A camera and a small USB hub hang under the floor of a robot's carriage, and this part holds both. Origin: the floor's underside, at the carriage's centre; X across, Y along, Z up.

The floor is solid for Y −10 to +10. From Y +10 on it has a window, through which the camera looks up. Camera and hub stand with their fixing sides in the plane Y = 10. Each has two M3 holes there, 10 mm apart, at Z −5.5: the camera's at X −5 and 5, the hub's at X 16 and 26. They weigh 14 g and 45 g. The floor takes M3 screws at Y 4.5, X −13 and X 33. When the robot is put down, the ground is 19 mm below the floor. Dry weather, some drips. We build 60 a year.

Two faces at right angles are asked for, one under the floor and one at Y = 10, so a piece of angle bar does the job without bending. I saw it from 10 x 10 x 2 mm bar in 6061-T6 and drill it in a jig. Under 60 g of load, 2 mm is ample.

The level leg lies under the solid floor and ends flush with the window's edge, so it doesn't cover the camera's view. The upright leg reaches 10 mm down, far enough for the holes at Z −5.5, and stays 9 mm off the ground.

The piece runs from X −18 to 38. Its floor screws sit at the two ends, outside the four that hold camera and hub, because screw heads on both legs would all but touch in the corner if they shared a place. All six holes are 3.4 mm, for M3.

CAD program (FreeCAD, mm):

```python
"""Keel angle. Under the carriage's floor, with the keel camera and the hub on its upright leg. Here the floor's underside lies at Z = 20, not at 0; X and Y are the brief's."""

import FreeCAD as App
import Part
from FreeCAD import Vector

CAMERA = (20, 20, 10)
CAMERA_HOLES = 10
KEEL_CAMERA = (0, 20, 14.5)
KEEL_ANGLE, KEEL_X, KEEL_SCREWS = (10, 2), (-18, 38), [(-13, 4.5), (33, 4.5)]
HUB_X = 21
CARRIAGE_Z = 20
CLEARANCE = {3: 3.4, 4: 4.5, 5: 5.5, 6: 6.6}
FORE = Vector(0, -1, 0)
DOWN = Vector(0, 0, -1)


def block(x, y, z):
    """A box between two values on each axis."""
    return Part.makeBox(abs(x[1] - x[0]), abs(y[1] - y[0]), abs(z[1] - z[0]), Vector(min(x), min(y), min(z)))


def bore(shape, points, way, d, depth):
    """Flat-bottomed holes into the piece being built."""
    return shape.cut([Part.makeCylinder(d / 2, depth, Vector(*point), way) for point in points])


KEEL_FACE = KEEL_CAMERA[1] - CAMERA[1] / 2
KEEL_HOLES = [(x + s * CAMERA_HOLES / 2, KEEL_CAMERA[2]) for x in (KEEL_CAMERA[0], HUB_X) for s in (-1, 1)]

leg, wall = KEEL_ANGLE
angle = block(KEEL_X, (KEEL_FACE - leg, KEEL_FACE), (CARRIAGE_Z - wall, CARRIAGE_Z))
angle = angle.fuse(block(KEEL_X, (KEEL_FACE - wall, KEEL_FACE), (CARRIAGE_Z - leg, CARRIAGE_Z))).removeSplitter()
angle = bore(angle, [(*p, CARRIAGE_Z) for p in KEEL_SCREWS], DOWN, CLEARANCE[3], wall)
angle = bore(angle, [(x, KEEL_FACE, z) for x, z in KEEL_HOLES], FORE, CLEARANCE[3], wall)

result = angle
Part.show(result)
```
